Design the wiping part of an end seal for a linear bearing. It wipes a sliding shaft, keeps grease in, and holds itself and its backing in the sleeve. Heights run outward from the sleeve's shoulder.

- Backing: steel washer, 13 mm outside, 9 mm bore, 0.3 mm thick, lying on the shoulder. The part must stay fixed to it.
- Sleeve: groove 13.8 mm across from 0 to 0.9 mm; then a 13.4 mm mouth to 1.4 mm, opening to 13.6 mm at the sleeve's end, 1.6 mm up. The seal is pushed in from there and may not stand out.
- Shaft: 7.986 to 7.995 mm, ground, moving both ways.
- Drag: at most 0.6 N a seal.
- Thrust from inside: a newton or two.
- Dust, fine chips, lithium grease; -10 to +70 °C.
- A million a year.

Grease and the temperature range suit nitrile, compression moulded straight onto the washer, which holds it flat and round. No rubber reaches under the washer to grip it, so the steel is degreased and coated with a bonding agent before moulding.

The back is 13.3 mm across, so it enters the mouth freely, and a cone leads on to a 14 mm rim. In the groove this rim is squeezed by 0.1 mm a side, which seals and holds it. The rim's edge ends 0.6 mm up in a groove 0.9 mm wide, so it snaps in before the washer seats. The price is about 0.2 mm of room for the seal to shift outward.

The lip's bore is 7.8 mm, so the shaft stretches it by about 0.2 mm. It widens to 8.4 mm at the washer, and only the outer edge scrapes. A groove 0.15 mm deep round the lip helps it flex and keeps drag down; I still have to test that against 0.6 N. The lip's flat tip stands 1.3 mm up, 0.3 mm inside the sleeve's end.

The model, in CadQuery:

```python
"""Seal."""

import cadquery as cq

SEAL_T = 1
SEAL_BACK_D = 13.3  # enters the mouth freely, and a cone leads on to the rim
SEAL_FACE_D = 12.8
RIM_D = 14  # squeezed in its groove
RIM_H = 0.6  # less than the groove is wide, so it snaps in before the seal seats
RIM_LEAD = 0.45
RIM_ROOT_H = 0.8  # backs the rim, so that it doesn't fold
LIP_BORE = 7.8  # stretches over the shaft and wipes it
LIP_ROOT_D = 8.4  # relieved behind the outer edge, so that this edge scrapes
LIP_D = 8.6
LIP_H = 0.3
MOAT_D = 9.3  # the groove round the lip, in which it flexes
MOAT_W = 0.25
MOAT_DEPTH = 0.15
WASHER_D = 13  # the steel backing, which sits on the sleeve's shoulder
WASHER_T = 0.3

floor, tip = SEAL_T - MOAT_DEPTH, SEAL_T + LIP_H
seal = (
    cq.Workplane("XZ")
    .polyline([
        (WASHER_D / 2, WASHER_T), (WASHER_D / 2, 0), (SEAL_BACK_D / 2, 0), (RIM_D / 2, RIM_LEAD),
        (RIM_D / 2, RIM_H), (SEAL_FACE_D / 2, RIM_ROOT_H), (SEAL_FACE_D / 2, SEAL_T),
        (MOAT_D / 2, SEAL_T), (MOAT_D / 2, floor), (MOAT_D / 2 - MOAT_W, floor),
        (LIP_D / 2, tip), (LIP_BORE / 2, tip), (LIP_ROOT_D / 2, WASHER_T),
    ])
    .close()
    .revolve(360, (0, 0, 0), (0, 1, 0))
)

result = seal
```
